We need the shaft between a timer's knob and its potentiometer. It must pass on torque only: 80 N of push on the knob, and 0.6 N m against the end stops, go into the frame. Heights are from the panel.

- Deck: 1.1 to 2.2, with a 9.0 hole. Cover plate: 5.0 to 5.9, with a 9.0 hole.
- Stop block on the deck: 40 degrees wide, radius 6.6 to 9.6, top at 3.8. Travel is 270 degrees. At mid-travel the D flats of shaft, pointer and knob face the block.
- Above 4.0 a display plate sweeps to 5.3 from the axis.
- Potentiometer: turns 300 degrees; 6 mm D shaft, flat 1.5 from the axis from 3.0 up to its end at 9.0; a fixed 6.8 collar reaches 1.6.
- Pointer and knob: 8 mm D bores, flat 2.5 from the axis, seated at 6.3 and ending at 13.8. From 6.3 the knob's bore narrows toward the front by 0.5 degrees a side.
- Knob cap: two legs, 2.4 wide over a 4.3 span, with 0.4 barbs catching at 10.2.

No backlash is allowed at the potentiometer. Yearly need: 200,000.

Acetal slides well on the frame's plastic and moulds to a close fit, so journals, stop and sockets are one piece.

An 8.8 mm journal runs in both holes. A 12.4 mm flange rests on the deck and takes the push. Above it a 10 mm collar stays inside the display plate's sweep and stops 0.2 mm short of the cover plate.

The stop arm spans 360 - 270 - 40 = 50 degrees. At 0.6 N m it meets the block with 600 / 8.1 = 74 N, or 15 MPa on 3 x 1.6 mm. The stem's wall is about 0.93 mm at its foot and sees 600 / (2 x 33 x 0.93) = 10 MPa in shear.

The stem is 0.015 mm a side over the knob's bore, for a light press. Inside, the D socket has 0.05 mm of play a side at its closed end and, with the draft, 0.11 mm at its mouth; four small crush ribs take it out. The bore widens to 7.2 mm below, clear of the potentiometer's collar. The cap's legs pass a slot and catch under the socket's end.

The part in CadQuery (millimetres):

```python
"""Spindle. Its flange bears on the deck and its collar under the face plate; pointer and dial seat on the journal's end"""

import math

import cadquery as cq

DRAFT = 0.5
PLAY = 0.2  # across a moulded running fit
FINE_PLAY = 0.1  # over the span of the cap's legs
FACE_Z = 5
SWEEP = 260
DIAL_Z = 6.3
DIAL_TOP = 15
TRAVEL = SWEEP + 10  # the pointer passes both ends of the scale
CAP_T = 1.2
LEG_W = 2.4
LEG_SPAN = 4.3
JOURNAL_D, JOURNAL_BORE, COLLAR_D, FLANGE_D = 8.8, 7.2, 10, 12.4
STOP_R, STOP_W, STOP_ANGLE = 6.6, 3, 40  # the block on the deck that the spindle's arm meets
STEM_D, STEM_FLAT, STEM_GRIP, SLIP = 8, 2.5, 0.015, 0.05  # interference of dial and pointer, and play round the shaft, a side
CRUSH, CRUSH_R, CRUSH_L, SOCKET_TOP = 0.1, 0.25, 4, 10.4  # ribs that grip the shaft: interference a side, radius, length
DECK_Z = 1.1
DECK_TOP = 2.2
GEAR_TOP = 3.8
NUMERAL_Z = 4
SHAFT_D = 6
SHAFT_FLAT = 1.5


def polar(radius, angle):
    return radius * math.cos(math.radians(angle)), radius * math.sin(math.radians(angle))


def level(z):
    return cq.Workplane("XY", origin=(0, 0, z))


def flatted(plane, diameter, flat):
    radius = diameter / 2
    y = math.sqrt(radius**2 - flat**2)
    return plane.moveTo(-flat, -y).threePointArc((radius, 0), (-flat, y)).close()


def sector(plane, radius, middle, angle):
    return (
        plane.moveTo(0, 0)
        .lineTo(*polar(radius, middle - angle / 2))
        .threePointArc(polar(radius, middle), polar(radius, middle + angle / 2))
        .close()
    )


# flange and stop arm
spindle = level(DECK_TOP).circle(FLANGE_D / 2).extrude(GEAR_TOP - DECK_TOP)
spindle = spindle.union(
    sector(level(DECK_TOP), STOP_R + STOP_W, 0, 360 - TRAVEL - STOP_ANGLE).extrude(GEAR_TOP - DECK_TOP)
)
for diameter, start, end in ((JOURNAL_D, DECK_Z, DIAL_Z), (COLLAR_D, DECK_TOP, FACE_Z - PLAY)):
    spindle = spindle.union(level(start).circle(diameter / 2).extrude(end - start))

stem = (
    flatted(level(DIAL_Z), STEM_D + 2 * STEM_GRIP, STEM_FLAT + STEM_GRIP)
    .extrude(DIAL_TOP - CAP_T - DIAL_Z, taper=DRAFT)
)
spindle = spindle.union(stem).faces(">Z").edges().chamfer(0.3)
spindle = spindle.cut(level(DECK_Z).circle(JOURNAL_BORE / 2).extrude(NUMERAL_Z - DECK_Z, taper=DRAFT))

# socket for a 6 mm D shaft
depth = SOCKET_TOP - NUMERAL_Z
spread = depth * math.tan(math.radians(DRAFT))
mouth = flatted(level(NUMERAL_Z), SHAFT_D + 2 * (SLIP + spread), SHAFT_FLAT + SLIP + spread)
socket = flatted(mouth.workplane(offset=depth), SHAFT_D + 2 * SLIP, SHAFT_FLAT + SLIP).loft(ruled=True)
spindle = spindle.cut(socket)

# crush ribs take out the backlash
ribs = [polar(SHAFT_D / 2 + CRUSH_R - CRUSH, 40), (CRUSH - CRUSH_R - SHAFT_FLAT, SHAFT_D / 3)]
ribs += [(x, -y) for x, y in ribs]
spindle = spindle.union(level(SOCKET_TOP).pushPoints(ribs).circle(CRUSH_R).extrude(-CRUSH_L))

# the cap's legs pass here, and catch under the socket's floor
height = DIAL_TOP - SOCKET_TOP
spread = height * math.tan(math.radians(DRAFT))
slot = (
    level(SOCKET_TOP)
    .rect(LEG_W + PLAY, LEG_SPAN + FINE_PLAY)
    .workplane(offset=height)
    .rect(LEG_W + PLAY + 2 * spread, LEG_SPAN + FINE_PLAY + 2 * spread)
    .loft(ruled=True)
)
spindle = spindle.cut(slot)

result = spindle
```
